The moving plate of a small stage carries the customer's load. Datum: the plane of the guide blocks' tops, at the centre; x runs toward the motor. Sizes in mm.
- Four guide blocks at x ±19, y ±18.5, each 17 wide, with M2 threads on 8 x 12.
- Load: M5 screws at x ±20 and ±35, y ±20.
- Fixed side covers: lips from 7.3 to 8.5 high, inner edges at y ±25.3; walls at y ±28.8. The load face stands above them.
- Nut bracket: M4 thread at x 21, y 0, amid a hard pad 22 x 19 whose top is at 2.0. A cross key, 5.95 wide and 19 long, stands at x 35.2 up to 5.5. The bracket's body reaches up to 1.6, from x 8.5 to 39.5; it is 19 wide, and 27 from x 30.7 on. The bracket's height and tilt must be adjustable from above.
- Bellows close both ends: their tapes, 50 wide, are glued to the plate's end faces, from 1.2 below the datum to 6.8 above it.
- Option: a magnet on an M2 screw at x 0, y 24.5, for Hall sensors outside the far cover, the one at +y.
- 711 N down, 178 N lifting, 124 N along x; 940 N along x when the loaded stage meets an end stop at full speed. Load face flat; low mass.
- Dust falls from above. 400 a year.

The plate is 10.2 mm thick, which puts the load face 1.7 mm above the covers. Its top is 49 mm wide and passes between the lips with 0.8 mm each side. Lower down, wings reach under the lips and skirts hang outside the blocks, so dust has no straight way in at the sides, except through the M2 hole for the magnet. Where no magnet is fitted, an M2 x 3 set screw must close that hole.

The M5 threads are blind, all eight alike: 5.5 mm of thread in a flat-bottomed hole 7.1 mm deep. If they ran right through, those at x ±35 would let dust fall on the rails, and at x ±20 a screw that reaches more than 10.2 mm into the plate would force it off the guide blocks. At x ±35 the plate is only 7.9 mm thick, which leaves a floor of 0.8 mm. The customer must be told to let the screws reach 5 mm and to tighten them to 4 N m; a longer one jams at the end of its thread and leaves the load loose. Between countersink and screw tip some 3.6 mm of thread bear fully. At 10 mm² for each mm and 200 MPa in shear they strip at about 7 kN, while 4 N m pulls about 4 kN.

Pockets in the underside leave four pads for the blocks and a 2 mm skin where little load passes. They run out through the end faces, 2.3 mm deep, so the bellows' tapes stick by their upper 4.5 mm only; whether that holds when the bellows are pulled off must be tried. One skirt has a 2.2 mm shoulder that locates the blocks on that side; the other stands 0.3 mm clear, so the two rails are not forced.

For the bracket, an M4 hole is ringed by three M3 threads on an 8.7 mm radius. Set screws in them push down while the M4 pulls up. A 6 mm keyway takes the key. At an end stop, 940 N on 19 x 2.4 mm of its flank makes about 21 MPa, which 6061-T6 bears easily.

I mill it from 6061-T6 bar. The underside is hollowed first and the load face cut last, with the part lying on its pads, so that released stress doesn't spoil the flatness.

The model, in build123d:

```python
"""Carriage."""

import math
from build123d import *

TABLE_H = 33.4
CLEAR = {2: 2.4, 2.5: 3.1, 3: 3.4, 4: 4.5}
THREAD_LEAD_IN = 0.2
LEAD_IN, EDGE_BREAK = 0.4, 0.3
RAIL_Y, RAIL_TOP = 18.5, 20
RAIL_H = 4.8
BLOCK_X, BLOCK_HOLES = 19, (8, 12)
BLOCK_W = 17
BLOCK_TOP = 8
RIB_H = RAIL_TOP - RAIL_H
CARRIAGE_Z = RIB_H + BLOCK_TOP
CARRIAGE_L, CARRIAGE_W, CARRIAGE_T, CARRIAGE_CHAMFER = 90, 49, TABLE_H - CARRIAGE_Z, 0.8
LOAD_X, LOAD_Y, LOAD_SINK_D = (-35, -20, 20, 35), 20, 5.8  # eight M5
LOAD_TAP, LOAD_CORE, LOAD_DRILL = 5.5, 4.2, 7.1  # blind, to keep dust off the rails and long screws off the blocks
BLOCK_CBORE_D = 4.3
BLOCK_SEAT = 4  # under the heads of the block screws
WING_Y, WING_TOP, WING_GAP, SKIRT_H = 28.3, 6.8, 56, 13.2  # wings under the lips of the covers, with skirts
SKIRT_GAP, DATUM_H = 0.3, 2.2  # the skirts clear the blocks; the near blocks lie against a low shoulder at the root of theirs
WING_R = 3.2
CLAMP_X, CLAMP_CBORE_D, CLAMP_CBORE_H, JACK_R = 21, 8, 4.9, 8.7  # one M4 draws nut bracket and jack plate against three M3 jack screws, which align the nut
POCKET_R, POCKET_H, BRACKET_POCKET_H = 4.2, CARRIAGE_T - 2, 2.3
POCKETS = (  # in the underside: from x, to x, half width, depth
    (-50, -26.5, 26.5, BRACKET_POCKET_H), (26.5, 50, 26.5, BRACKET_POCKET_H), (4, 34, 10, BRACKET_POCKET_H),
    (-11.5, 8.8, 21, POCKET_H), (-35, -5, 9, POCKET_H), (-43, -26.5, 16, POCKET_H))
KEYWAY_W, KEYWAY_L, KEYWAY_R, KEYWAY_H = 6, 28, 2.7, 6.2  # across the underside, for the key of the nut bracket
JACK_SLOT_L = 22.4
KEY_W = KEYWAY_W - 0.05
KEY_X = CLAMP_X + (JACK_SLOT_L + KEY_W) / 2  # from the middle of the carriage
SIDES = (-1, 1)
BLOCK_CENTRES = [(k * BLOCK_X, s * RAIL_Y) for s in SIDES for k in SIDES]
BLOCK_TAPS = [(k * BLOCK_HOLES[0] / 2, s * BLOCK_HOLES[1] / 2) for s in SIDES for k in SIDES]
BLOCK_POINTS = [(x + u, y + v) for x, y in BLOCK_CENTRES for u, v in BLOCK_TAPS]
FLAG_POINT = (0, RAIL_Y + BLOCK_HOLES[1] / 2)  # M2 for the magnet of the Hall option, whose sensors go outside the far cover, on its screws
LOAD_POINTS = [(x, s * LOAD_Y) for s in SIDES for x in LOAD_X]
JACK_POINTS = [(CLAMP_X + JACK_R * math.cos(math.radians(a)), JACK_R * math.sin(math.radians(a))) for a in (60, 180, 300)]
DOWN = (Align.CENTER, Align.CENTER, Align.MAX)


def sink(d):
    """A 90 degree countersink of diameter d at the current locations."""
    Cone(0, d / 2, d / 2, align=DOWN, mode=Mode.SUBTRACT)


def hole(d, depth, lead_in=0.0):
    """A flat-bottomed or through hole at the current locations."""
    Cylinder(d / 2, depth, align=DOWN, mode=Mode.SUBTRACT)
    if lead_in:
        Cone(d / 2 - lead_in, d / 2 + lead_in, 2 * lead_in, align=DOWN, mode=Mode.SUBTRACT)


edge, datum, c = CARRIAGE_W / 2, RAIL_Y + BLOCK_W / 2, CARRIAGE_CHAMFER
inner = datum + SKIRT_GAP
half = [(edge - c, CARRIAGE_T), (edge, CARRIAGE_T - c), (edge, WING_TOP), (WING_Y, WING_TOP), (WING_Y, -SKIRT_H),
        (inner + LEAD_IN, -SKIRT_H), (inner, LEAD_IN - SKIRT_H)]
underside = [(inner, 0), (-datum, 0), (-datum, -DATUM_H), (-inner, -DATUM_H - SKIRT_GAP)]
section = half + underside + [(-y, z) for y, z in reversed(half)]
with BuildPart() as carriage:
    with BuildSketch(Plane.YZ):
        Polygon(*reversed(section), align=None)
    extrude(amount=CARRIAGE_L / 2, both=True)
    chamfer(carriage.edges().filter_by(Axis.Y).group_by(Axis.Z)[-1], EDGE_BREAK)
    with BuildSketch(Plane.XY.offset(BLOCK_SEAT)):  # the wings are relieved down to the screw seats
        with Locations([(0, s * (edge + WING_R * 2)) for s in SIDES]):
            RectangleRounded(WING_GAP, WING_R * 4, WING_R)
    extrude(amount=CARRIAGE_T, mode=Mode.SUBTRACT)
    for x0, x1, half_width, depth in POCKETS:  # they save weight, make room for the nut bracket and leave four pads for the blocks
        with BuildSketch():
            with Locations(((x0 + x1) / 2, 0)):
                RectangleRounded(x1 - x0, 2 * half_width, POCKET_R)
        extrude(amount=depth, mode=Mode.SUBTRACT)
    for rim, depth, taper in ((0, KEYWAY_H - BRACKET_POCKET_H, 0), (2 * LEAD_IN, LEAD_IN, 45)):  # the keyway and its lead-in
        with BuildSketch(Plane.XY.offset(BRACKET_POCKET_H)):
            with Locations((KEY_X, 0)):
                RectangleRounded(KEYWAY_W + rim, KEYWAY_L + rim, KEYWAY_R + rim / 2)
        extrude(amount=depth, taper=taper, mode=Mode.SUBTRACT)
    with Locations((0, 0, CARRIAGE_T)):
        with Locations(LOAD_POINTS):
            hole(5, LOAD_TAP)
            hole(LOAD_CORE, LOAD_DRILL)
            sink(LOAD_SINK_D)
        with Locations(*BLOCK_POINTS, FLAG_POINT):
            hole(BLOCK_CBORE_D, CARRIAGE_T - BLOCK_SEAT, THREAD_LEAD_IN)
        with Locations(BLOCK_POINTS):
            hole(CLEAR[2], CARRIAGE_T)
        with Locations(FLAG_POINT):
            hole(2, CARRIAGE_T)
        with Locations((CLAMP_X, 0)):
            hole(CLAMP_CBORE_D, CLAMP_CBORE_H, THREAD_LEAD_IN)
            hole(CLEAR[4], CARRIAGE_T)
        with Locations(JACK_POINTS):
            hole(3, CARRIAGE_T)

result = carriage.part
```
